On a welding robot's turret, an upright servo motor sticks out of a housing whose flat top slopes 40° down to the rear, and this part must keep dust and spatter off it. Taking the sloping face as z = 0 and x as pointing down the slope, the housing's rim is 184 mm wide, runs from x = -158 to 153, with a rear edge that curves from x = 153 at y = 0 through 149 at y = ±30 and 139 at y = ±60 to 118 at y = ±92, and has M4 threads at x = -85 and 75, y = ±88; a foam seal 1.9 mm thick when squeezed lies on it. The motor's encoder rises to z = 91 at x = 19, its brake to z = 82 at x = 54 and its body's rear corner to z = 55 at x = 84; there is no load beyond handling, and 300 are made a year.

The part is a light shell with a curved top and screw seats, so I mould it in ABS: walls, seats and sealing face come out of one tool. The foot follows the housing's rim along the front and the sides. From there the skin draws in over five outlines to a small crown 102 mm up, so it leaves the mould without undercuts.

At the rear the housing's edge is curved, and foot and skin curve with it: an arc of 135 mm radius keeps within 1 mm of that edge, and its corners of 30 mm radius end up to 4 mm inside the housing's own. A straight rear edge with corners of 55 mm radius would stand up to 8 mm outside, so between about y = ±27 and ±80 the 3 mm wall would hang in the air and dust would get in past the seal. The seal needs the same outline, so I ask its designer to move its rear edge in by up to 8 mm.

Walls are about 3 mm. The inside of the roof lies about 101 mm above the housing's face with the seal in place, which leaves some 10 mm over the encoder.

The four screws sit only 4 mm inside the edge. Each stands at the bottom of a 9 mm well that opens through the side, on a seat 4 mm thick with a 4.5 mm hole. The heads stay below the skin, and a driver reaches them straight from above.

CAD program (CadQuery, mm):

```python
"""Motor hood. z = 0 is its foot, which lies on the squeezed seal, 1.9 above the housing's face."""

import math
import cadquery as cq

CLEAR = {3: 3.4, 4: 4.5, 5: 5.5, 6: 6.6, 8: 9, 10: 11, 12: 13.5}
HOOD_SCREWS = [(x, y) for x in (-85, 75) for y in (-88, 88)]
HOOD_ROWS = [(0, -158, 153, 92, 12, 30), (40, -138, 143, 89, 18, 30), (72, -90, 120, 80, 25, 30), (94, -35, 80, 58, 25, 25), (102, 0, 50, 30, 15, 15)]  # height, ends, half width, corner radii
HOOD_REAR_R = 135  # the rear edge's arc, which follows the housing's rim
COVER_WALL = 3


def shell(outer, room, wells, well_d, seat, hole):
    """A moulded cover, open at z = 0; each screw sits at the bottom of a well that opens outward."""
    def well(x, y, d, z0, grow):
        return (
            cq.Workplane("XY", origin=(x, y + math.copysign(10, y), z0))
            .slot2D(20 + d, d, 90)
            .workplane(offset=110 - z0)
            .slot2D(20 + d + grow, d + grow, 90)
            .loft(ruled=True)
        )

    for x, y in wells:
        outer = outer.cut(well(x, y, well_d, seat, 4))
        room = room.cut(well(x, y, well_d + 2 * COVER_WALL - 1, -2, 4))
    holes = cq.Workplane("XY", origin=(0, 0, -1)).pushPoints(wells).circle(hole / 2).extrude(seat + 2)
    return outer.cut(holes).cut(room)


def hood_outline(z, x0, x1, half, front, back, inset=0, drop=0):
    """Straight at the front and the sides, an arc at the rear."""
    x0, x1, half, r = x0 + inset, x1 - inset, half - inset, HOOD_REAR_R - inset
    x = x1 - r + math.sqrt(r ** 2 - half ** 2)  # where the arc meets the sides
    wire = (
        cq.Workplane("XY", origin=(0, 0, z - drop))
        .moveTo(x, half)
        .lineTo(x0, half)
        .lineTo(x0, -half)
        .lineTo(x, -half)
        .threePointArc((x1, 0), (x, half))
        .close()
        .val()
    )
    for corner, radius in ((x0, front), (x, back)):
        wire = wire.fillet2D(radius - inset, [v for v in wire.Vertices() if abs(v.X - corner) < 1e-3 and abs(abs(v.Y) - half) < 1e-3])
    return wire


def hood_shell():
    outer = cq.Solid.makeLoft([hood_outline(*row) for row in HOOD_ROWS])
    room = cq.Solid.makeLoft([hood_outline(*row, inset, drop) for row, inset, drop in zip(HOOD_ROWS, (3, 2.9, 2.5, 1.5, 0.6), (0.5, 0.8, 1.7, 2.6, 3))])
    return shell(cq.Workplane(obj=outer), cq.Workplane(obj=room), HOOD_SCREWS, 9, 4, CLEAR[4])


result = hood_shell()
```
